A robot vacuum cleaner needs a red, slightly domed cover over its deck, which also holds down the pivots of the carrying handle against 29 N of lift. With the floor under the centre as datum and forward as -y, the deck is flat at z 75.5 inside a rim of radius 151.15 and height 77.3, and 2.9 mm screws come up through 2 mm seats whose tops are at z 68.5, in wells 7.6 wide at the deck, at (±74, -78), (±118, 58) and (±45, -120). A touch panel 164 wide and 2.2 thick, its top domed at radius 2200 from z 85.5, is glued on from y 41 to the front at radius 141; the handle, 124 wide and from y -97 to -65, has 4.2 mm pivots at y -72.5, z 78, which reach out to x ±66.5; a receiver dome 33 wide stands at y -110 and reaches forward to y -139, and a touch board 108 by 80 lies under the panel, from y -50 to 30. We build 50,000 a year.

I mould the cover in ABS and paint it. Its skin is 2.75 mm thick and follows the panel's 2200 mm dome, so the panel sits in an even recess with a bevelled frame round it. A solid frame would bring the thickness beside the panel to 2.75 + 2.3 = 5.05 mm, nearly twice the skin's, and would be likely to sink visibly under the paint. So I core its underside all round to follow the bevel, from 2.5 mm outside the panel's edge and up to 2 mm deep, which leaves 2.75 mm there. The recess is 0.15 mm wider than the panel on each side, so the upright wall between it and the core is 2.5 - 0.15 = 2.35 mm thick. A moat up to 2 mm deep runs round the panel's rear.

The edge steps down to the deck at radius 150.9, leaving a 0.25 mm seam. Ribs inside end 0.1 mm above the deck, so a hand pressing on the crown doesn't bend the skin over its full width.

The handle's pivots are caught from above by notches in a collar 1.4 mm thick. The cover simply drops over them. Half the weight on one notch is 14.7 / (4.2 × 1.4) = 2.5 MPa, which is low for ABS.

Six bosses reach down to the screw seats, where a 9.5 mm screw bites 7.5 mm. No screw shows on top. Openings clear the touch board and the dome.

The part in CadQuery (millimetres):

```python
"""Top cover."""

import math
import cadquery as cq

WALL = 2.0
DRAFT = 1.0
BOSS_D = 6.5
PILOT_D = 2.3
BODY_R = 159
RIM_Z = 70
DECK_Z = 73.5
SHOULDER_Z = 77.3
DECK_TOP = DECK_Z + WALL
COVER_R = 151
COVER_STEP_R = 146
CROWN_R, PANEL_Z, PANEL_T, PANEL_FRONT_R, BEVEL_W = 2200, 85.5, 2.2, 141, 9
COVER_Z, COVER_T = PANEL_Z - PANEL_T - 0.1, 2.75
CORE_OUT = 2.5  # the frame is cored from this far outside the panel's edge
PANEL_EDGE = [(82, -128), (82, -100), (81.5, -70), (79.5, -35), (75, -4), (67, 19), (53, 33), (29, 39.5), (0, 41)]
MOAT = [(-1.0, 33), (0.3, 33), (1.3, 31), (1.9, 26), (2.0, 20), (2.0, 17), (2.0, 16)]  # depth and width at the last seven of those points
HANDLE_Y = -72.5
HANDLE_Z = 78
HANDLE_PIN_D = 4.2
HANDLE_HOLE = (64, -91.5, -99, -65, -59)  # half width; front corner and crest; rear corner and crest
DOME_R = 16.5
DOME_Y = -110
DOME_L = 29
COVER_SCREWS, COVER_SCREW_Z = [(74, -78), (118, 58), (45, -120)], 66.5
TOUCH_BOARD = (-54, 54, -50, 30)


def crown_z(apex, r):
    return apex - CROWN_R + math.sqrt(CROWN_R**2 - r**2)


def lean(height, angle=DRAFT):
    return abs(height) * math.tan(math.radians(angle))


def block(x0, x1, y0, y1, z0, z1):
    return cq.Workplane("XY", origin=(x0, y0, z0)).box(x1 - x0, y1 - y0, z1 - z0, centered=False)


def turn(profile):
    """Revolves a profile of (radius, height) about the Z axis."""
    return cq.Workplane("XZ").polyline(profile).close().revolve(360, (0, 0), (0, 1))


def crown(apex, upto=60):
    """The solid between the crowned surface through that apex and a level plane."""
    reach = BODY_R + 20
    return (
        cq.Workplane("XZ")
        .moveTo(0, apex)
        .threePointArc((reach / 2, crown_z(apex, reach / 2)), (reach, crown_z(apex, reach)))
        .lineTo(reach, upto)
        .lineTo(0, upto)
        .close()
        .revolve(360, (0, 0), (0, 1))
    )


def panel_stations():
    """Points round the panel's sides and rear, each with its outward normal."""
    points = [cq.Vector(*p) for p in [*PANEL_EDGE, *[(-x, y) for x, y in PANEL_EDGE[-2::-1]]]]
    params = [0.0]
    for p, q in zip(points, points[1:]):
        params.append(params[-1] + (q - p).Length)
    edge = cq.Edge.makeSpline(points, parameters=params)
    return [(p, edge.tangentAt(t, mode="parameter").cross(cq.Vector(0, 0, 1))) for p, t in zip(points, params)]


stations = panel_stations()


def panel(grow, z1):
    """The panel's outline, extruded from the rim's height to z1."""
    points = [(p + out * grow).toTuple()[:2] for p, out in stations]
    front = cq.Workplane("XY", origin=(0, 0, RIM_Z)).circle(PANEL_FRONT_R + grow).extrude(z1 - RIM_Z)
    return (
        cq.Workplane("XY", origin=(0, 0, RIM_Z))
        .moveTo(*points[0])
        .spline(points[1:], includeCurrent=True)
        .lineTo(points[-1][0], -BODY_R)
        .lineTo(points[0][0], -BODY_R)
        .close()
        .extrude(z1 - RIM_Z)
        .intersect(front)
    )


def along_panel(stations, sections):
    """A loft round the panel through sections of (distance out, height over the crown)."""

    def lifted(p, height):
        return cq.Vector(p.x, p.y, crown_z(COVER_Z, math.hypot(p.x, p.y)) + height)

    wires = [
        cq.Wire.makePolygon([lifted(p + out * w, h) for w, h in section], close=True)
        for (p, out), section in zip(stations, sections)
    ]
    return cq.Workplane(obj=cq.Solid.makeLoft(wires))


def cushion(z0, z1, grow=0.0, draft=0.0):
    """The handle's outline, straight ends and bowed sides, extruded from z0 to z1."""
    x, front, front_crest, rear, rear_crest = HANDLE_HOLE
    x, front, front_crest, rear, rear_crest = x + grow, front - grow, front_crest - grow, rear + grow, rear_crest + grow
    wire = (
        cq.Workplane("XY", origin=(0, 0, z0))
        .moveTo(-x, front)
        .threePointArc((0, front_crest), (x, front))
        .lineTo(x, rear)
        .threePointArc((0, rear_crest), (-x, rear))
        .close()
        .val()
    )
    wire = wire.fillet2D(3.5 + grow, wire.Vertices())
    return cq.Workplane(obj=cq.Solid.extrudeLinear(wire, [], cq.Vector(0, 0, z1 - z0), draft))


def bullet(grow=0.0):
    """The receiver dome's form: half an ellipsoid on the deck, with a hollow, sloping back."""
    hollow = cq.Solid.makeCone(41 - grow, 51 - grow, 25, cq.Vector(0, DOME_Y + 45.5, DECK_TOP - 5))
    return (
        cq.Workplane("YZ", origin=(0, DOME_Y, DECK_TOP))
        .ellipseArc(DOME_L + grow, DOME_R + grow, 180, 360, startAtCurrent=False)
        .close()
        .revolve(360, (0, 0), (1, 0))
        .intersect(block(-30, 30, DOME_Y - 40, DOME_Y + 8, DECK_TOP - 1 - max(grow, 0), DECK_TOP + 30))
        .cut(cq.Workplane(obj=hollow))
    )


def rib(x0, x1, y0, y1):
    return (
        cq.Workplane("XY", origin=((x0 + x1) / 2, (y0 + y1) / 2, COVER_Z))
        .rect(x1 - x0, y1 - y0)
        .extrude(DECK_TOP + 0.1 - COVER_Z, taper=DRAFT)
    )


moat = [*MOAT, *MOAT[-2::-1]]
depths = [0, 0, *[max(depth, 0) for depth, _ in moat], 0, 0]
rise, step_z = PANEL_Z - COVER_Z, crown_z(COVER_Z, COVER_STEP_R)

# Crowned skin with a stepped edge
cover = (
    cq.Workplane("XZ")
    .moveTo(0, COVER_Z)
    .threePointArc((70, crown_z(COVER_Z, 70)), (COVER_STEP_R, step_z))
    .lineTo(COVER_STEP_R + 1.5, SHOULDER_Z + 0.2)
    .lineTo(COVER_R - 0.6, SHOULDER_Z)
    .lineTo(COVER_R - 0.2, SHOULDER_Z - 0.4)
    .lineTo(COVER_R - 0.1, DECK_TOP)
    .lineTo(COVER_STEP_R, DECK_TOP)
    .lineTo(COVER_STEP_R - 1, crown_z(COVER_Z - COVER_T, COVER_STEP_R - 1))
    .threePointArc((70, crown_z(COVER_Z - COVER_T, 70)), (0, COVER_Z - COVER_T))
    .close()
    .revolve(360, (0, 0), (0, 1))
)

# Moat round the panel's rear, fading out along the sides
cover = cover.union(along_panel(stations[2:-2], [
    [(3, -1), (6, -WALL - max(d, -0.4)), (BEVEL_W + 2, -WALL - max(d, -0.4)), (w + 3, -1)] for d, w in moat
]))
cover = cover.cut(along_panel(stations[2:-2], [
    [(5, 3), (5, -d), (BEVEL_W + 1, -d), (w + 2, 0.55 - min(d, 0)), (w + 2, 3)] for d, w in moat
]))

# Bevelled frame of the panel
front = [
    (PANEL_FRONT_R - 2, DECK_TOP + 1.6),
    (COVER_R - 1.5, DECK_TOP + 1.6),
    (PANEL_FRONT_R, crown_z(PANEL_Z, PANEL_FRONT_R) + 0.6),
    (PANEL_FRONT_R - 2, crown_z(PANEL_Z, PANEL_FRONT_R) + 0.6),
]
frame = (
    along_panel(stations, [
        [(-1, -1), (-1, rise + 0.3), (0.6, rise + 0.3), (BEVEL_W + 1.2, -d - 0.45), (BEVEL_W - 2, -d - 0.9)] for d in depths
    ])
    .union(turn(front).intersect(block(-PANEL_EDGE[0][0] - 0.3, PANEL_EDGE[0][0] + 0.3, -BODY_R, 0, RIM_Z, PANEL_Z)))
    .intersect(turn([(0, RIM_Z), (COVER_R - 1.5, RIM_Z), *front[1:3], (PANEL_FRONT_R - 20, PANEL_Z + 3), (0, PANEL_Z + 3)]))
)
cover = cover.union(frame)
cover = cover.cut(panel(0.15, PANEL_Z + 5).cut(crown(COVER_Z)))

# Core under the frame: the frame's own form, lowered by the skin's thickness
cover = cover.cut(frame.translate((0, 0, -COVER_T)).cut(panel(CORE_OUT, PANEL_Z)))

# Collar round the handle, notched for its pivots
cover = (
    cover.union(cushion(COVER_Z - 3, DECK_TOP + 0.1, draft=DRAFT))
    .union(cushion(COVER_Z - 3, PANEL_Z + 1))
    .cut(crown(PANEL_Z, upto=PANEL_Z + 10))
    .cut(cushion(PANEL_Z, DECK_TOP, -1.4, DRAFT))
)
notch_r = HANDLE_PIN_D / 2 + 0.15
notch = (
    cq.Workplane("YZ")
    .moveTo(HANDLE_Y - notch_r, DECK_TOP)
    .lineTo(HANDLE_Y + notch_r, DECK_TOP)
    .lineTo(HANDLE_Y + notch_r, HANDLE_Z)
    .threePointArc((HANDLE_Y, HANDLE_Z + notch_r), (HANDLE_Y - notch_r, HANDLE_Z))
    .close()
    .extrude(HANDLE_HOLE[0] + 3, both=True)
)
cover = cover.cut(notch)

# Ribs that end just above the deck, openings for the dome and the touch board, and screw bosses
ribs = rib(-100, 100, 84.2, 85.8)
for x0, x1, y0, y1 in [(24.2, 25.8, 68, 128), (69.2, 70.8, 58, 110), (111.2, 112.8, -60, 40)]:
    ribs = ribs.union(rib(x0, x1, y0, y1)).union(rib(-x1, -x0, y0, y1))
cover = cover.union(ribs.intersect(crown(COVER_Z - 1)))
cover = cover.cut(bullet(0.3))
touch_opening = block(
    TOUCH_BOARD[0] - 1, TOUCH_BOARD[1] + 1, TOUCH_BOARD[2] - 1, TOUCH_BOARD[3] + 0.5, DECK_TOP, PANEL_Z
).edges("|Z").fillet(6)
cover = cover.cut(touch_opening)

boss_z, pilot_depth = COVER_SCREW_Z + WALL, 8.3
pilot_lean = lean(pilot_depth, 0.8) / 2
for x, y in COVER_SCREWS:
    height = crown_z(COVER_Z, math.hypot(x, y)) - 1.2 - boss_z
    for side in (1, -1):
        foot = cq.Vector(side * x, y, boss_z)
        boss = cq.Solid.makeCone(BOSS_D / 2, BOSS_D / 2 + lean(height), height, foot)
        pilot = cq.Solid.makeCone(PILOT_D / 2 + pilot_lean, PILOT_D / 2 - pilot_lean, pilot_depth, foot)
        cover = cover.union(cq.Workplane(obj=boss)).cut(cq.Workplane(obj=pilot))

result = cover
```
